This part holds a 100 W servo half sunk in the top of a robot's elbow. The servo is 60 mm across and weighs about 0.6 kg. Its front face has a 30 mm pilot and four M3 threads on a 44 mm circle, one pair lying parallel to the deck.

The motor's axis runs parallel to a machined deck, 1.5 mm above it, over an opening that reaches 33 mm to each side. M4 threads in the deck lie 39 mm to each side of the axis, 4 mm ahead of the servo's face. A belt 22.5 mm ahead of that face pulls the motor toward the deck, with 40 N at peak. Shims, 1 mm nominal, go between part and deck to set the belt. A cover closes over everything. Yearly need: 25.

With the axis almost in the plane of the deck, an angle bracket would have no room for its bend. I use one flat piece of 8 mm aluminium standing on edge: a 58 mm disc for the servo, crossed by a bar 90 mm long and 8 mm deep, whose ends stand on the deck. The disc dips into the opening with 2 mm to spare on each side, measured at its fillets.

The bar's foot lies 0.5 mm past the motor's axis, which with 1 mm of shims makes up the 1.5 mm. Thicker shims lift the motor and tighten the belt.

The outline is laser-cut with 5.5 mm fillets where bar and disc meet. Two 4.5 mm holes are then drilled through the bar, edge-on, leaving 1.75 mm on each side; that sets the thickness. The belt tips the foot with only 40 × 18.5 = 740 N mm, which two M4 screws hold easily.

The model, in CadQuery:

```python
"""J4 motor bracket. Origin: on the motor's axis, at the servo's face. z runs ahead along the shaft and x down into the deck, so the foot looks toward +x."""

import cadquery as cq

ELBOW_OFFSET = 50
CLEAR = {2: 2.4, 3: 3.4, 4: 4.5, 5: 5.5, 6: 6.6, 8: 9, 12: 14}

# the 100 W servo
SERVO_CASE = 60
SERVO_PILOT = 30
SERVO_PCD = 44
SERVO_SCREW = 3

BELT_PITCH = 5
BELT_TEETH, PULLEY_TEETH = 45, 26  # both pulleys are alike
BELT_CENTRES = (BELT_TEETH - PULLEY_TEETH) * BELT_PITCH / 2

ELBOW_DECK = -ELBOW_OFFSET - 46
J4_MOTOR_Y = -ELBOW_OFFSET - BELT_CENTRES
J4_TURN = 225  # its servo stands turned, so that the cables leave toward the cover's corner
BRACKET_T, BRACKET_EAR, BRACKET_SHIM = 8, 8, 1  # the shims under the ears set the J4 belt
BRACKET_FOOT = ELBOW_DECK - BRACKET_SHIM - J4_MOTOR_Y

ears = (
    cq.Workplane("XY")
    .center(BRACKET_FOOT - BRACKET_EAR / 2, 0)
    .rect(BRACKET_EAR, 90)
    .extrude(BRACKET_T)
    .edges("|Z")
    .fillet(1)
)

bracket = (
    cq.Workplane("XY")
    .circle(SERVO_CASE / 2 - 1)
    .extrude(BRACKET_T)
    .union(ears)
    .edges("|Z")
    .filter(lambda e: 20 < abs(e.Center().y) < 35)
    .fillet(5.5)
)

# pilot bore and motor screws
bracket = (
    bracket.faces(">Z")
    .workplane(origin=(0, 0, 0))
    .hole(SERVO_PILOT + 0.3)
    .faces(">Z")
    .workplane(origin=(0, 0, 0))
    .polarArray(SERVO_PCD / 2, 45 + J4_TURN, 360, 4)
    .hole(CLEAR[SERVO_SCREW])
)

# screws through the ears into the deck
ear_holes = (
    cq.Workplane("YZ", origin=(BRACKET_FOOT - BRACKET_EAR, 0, BRACKET_T / 2))
    .pushPoints([(-39, 0), (39, 0)])
    .circle(CLEAR[4] / 2)
    .extrude(BRACKET_EAR)
)

result = bracket.cut(ear_holes)
```
